In a parallel gripper, one piece on the piston's axis must pull two jaws together and push them apart. Heights are from the underside of its head, jaws closed. Each jaw has a T-slot sloping at 42° to the axis, its outer face 19 mm out at height 12 and further out below. The slot is 6.06 mm thick and 15.5 mm wide, behind lips 5 mm thick and 8.2 mm apart. The jaws start at height 5.5; a cover lies at 26.9, and the stroke toward it is 14.4 mm. A bush of 14 mm bore spans −0.5 to −10.5, with a rubber seal just below. At −38 a spacer with a 12 x 14 mm socket, 3.5 mm deep, is clamped by an M8 screw that enters 23 mm. One jaw alone may pull with 2,190 N outward and 2,406 N upward, 18.1 mm out and 4 mm above the underside. Make 1,500 a year.

Flanks and rod slide under load, so the piece is 16MnCr5: head milled from flat bar, rod turned, then case hardened and ground.

The head is a roof 56 mm long, 14.5 mm wide and 12 mm high, which leaves 0.5 mm under the cover at full stroke. A groove on each side of each slope leaves a wing 6 mm thick on a 7 mm web. The wing has 0.03 mm of play a face.

The rod is 13.96 mm. One jaw's pull bends it most just under the head, where it is 13.4 mm thick: (2,406 × 18.1 − 2,190 × 4) / 236 = 147 MPa, which the steel's core carries.

Two flats, 11.97 mm across and 4 mm long, stop the spacer from turning. Their run-outs are round and the rod's end is tapered at 20°, so the seal isn't cut. The thread is 25.5 mm deep, and a shallow relief under the head lets the grinding wheel run out.

CAD program (build123d, mm):

```python
"""Wedge hook. Origin: under the head, on the rod's axis."""

from math import cos, radians, sin, tan
from build123d import *

M8 = (8, 1.25, 6.8)
SMALL_LEAD = 0.3
DRILL_POINT, CHISEL = 140, 0.2
ROD = 14
ROD_PLAY = 0.04
ROOT_R = 0.5
WEDGE_ANGLE = 42                                    # flanks to Z
WEDGE_Z, WEDGE_TOP_Z, ROD_END_Z = 63.5, 75.5, 25.5
WEDGE_HEIGHT, ROD_LENGTH = WEDGE_TOP_Z - WEDGE_Z, WEDGE_Z - ROD_END_Z
WEDGE_LENGTH, WEDGE_WIDTH = 56, 14.5
WING_X = 19                                         # where the outer flank meets the top
WING, WEB, HOOK = 6, 7, 5                           # thickness of a wing, its web, and the jaw's lips behind it
HOOK_GAP = 0.6
ROD_THREAD, ROD_DRILLED = 25.5, 29                  # the thread runs 2.5 mm deeper than the screw enters
ROD_LEAD, ROD_LEAD_ANGLE, RELIEF, RELIEF_WIDTH = 1.5, 20, 13.4, 2
FLATS, FLAT_LENGTH, RUN_OUT_R = 12, 4, 8.5          # two flats on the rod's end clock the spacer; they stay short of the seal
KEY_PLAY = 0.03
HANG = (Align.CENTER, Align.CENTER, Align.MAX)


def from_robot(z, points):
    return Locations(*[Plane((x, y, z), z_dir=(0, 0, -1)) for x, y in points])


def hole(d, depth, lead=0):
    """A hole into the current faces, with a 45 degree lead-in."""
    Cylinder(d / 2, depth, align=HANG, mode=Mode.SUBTRACT)
    if lead:
        Cone(d / 2, d / 2 + lead, lead, align=HANG, mode=Mode.SUBTRACT)


def drilled(d, depth):
    """A hole that ends in the drill's point."""
    hole(d, depth)
    with Locations((0, 0, -depth)):
        Cone(CHISEL / 2, d / 2, (d - CHISEL) / 2 / tan(radians(DRILL_POINT / 2)), align=HANG, mode=Mode.SUBTRACT)


def tapped(thread, depth, core_depth, lead=0):
    drilled(thread[2], core_depth)
    hole(thread[0], depth, lead)


def flank_plane(x=0, z=0):
    """On the right wing's outer flank, seen from an origin at x, z: X square to the flank, Z up its slope."""
    a = radians(WEDGE_ANGLE)
    return Plane((WING_X - x, 0, WEDGE_TOP_Z - z), x_dir=(cos(a), 0, sin(a)), z_dir=(-sin(a), 0, cos(a)))


def wedge_outline():
    """Side view of the head: a roof whose slopes are the wings' outer flanks."""
    eave = WEDGE_HEIGHT - (WEDGE_LENGTH / 2 - WING_X) / tan(radians(WEDGE_ANGLE))
    half = [(WEDGE_LENGTH / 2, 0), (WEDGE_LENGTH / 2, eave), (WING_X, WEDGE_HEIGHT)]
    return [*half, *[(-x, z) for x, z in half[::-1]]]


def flat_cuts():
    """Side view of what the rod's two flats take away; their round run-outs lead the seal on."""
    with BuildSketch() as s:
        with Locations(*[(side * ((FLATS - KEY_PLAY) / 2 + 2 * RUN_OUT_R), FLAT_LENGTH - ROD_LENGTH - RUN_OUT_R) for side in (-1, 1)]):
            RectangleRounded(4 * RUN_OUT_R, 4 * RUN_OUT_R, RUN_OUT_R)
    return s.sketch


r, slope = (ROD - ROD_PLAY) / 2, tan(radians(ROD_LEAD_ANGLE))
with BuildPart() as p:
    with BuildSketch(Plane.XZ):
        Polygon(*wedge_outline(), align=None)
    extrude(amount=WEDGE_WIDTH / 2, both=True)
    # a groove for each of the jaws' lips leaves a T-wing on each slope
    with BuildSketch(flank_plane(0, WEDGE_Z)):
        with Locations(*[(-WING, s * (WEB + WEDGE_WIDTH) / 2) for s in (-1, 1)]):
            RectangleRounded(HOOK + HOOK_GAP, WEDGE_WIDTH, ROOT_R, align=(Align.MAX, Align.CENTER))
    grooves = extrude(amount=WEDGE_LENGTH, both=True, mode=Mode.SUBTRACT)
    mirror(grooves, about=Plane.YZ, mode=Mode.SUBTRACT)
    # rod, with a grinding relief and a lead-in for its seal
    with BuildSketch(Plane.XZ):
        Polygon((0, 0), (0, -ROD_LENGTH), (r - ROD_LEAD * slope, -ROD_LENGTH), (r, ROD_LEAD - ROD_LENGTH),
                (r, -RELIEF_WIDTH), (RELIEF / 2, (r - RELIEF / 2) / slope - RELIEF_WIDTH), (RELIEF / 2, 0), align=None)
    revolve(axis=Axis.Z)
    extrude(Plane.XZ * flat_cuts(), ROD, both=True, mode=Mode.SUBTRACT)
    with from_robot(-ROD_LENGTH, [(0, 0)]):
        tapped(M8, ROD_THREAD, ROD_DRILLED, SMALL_LEAD)

result = p.part
```
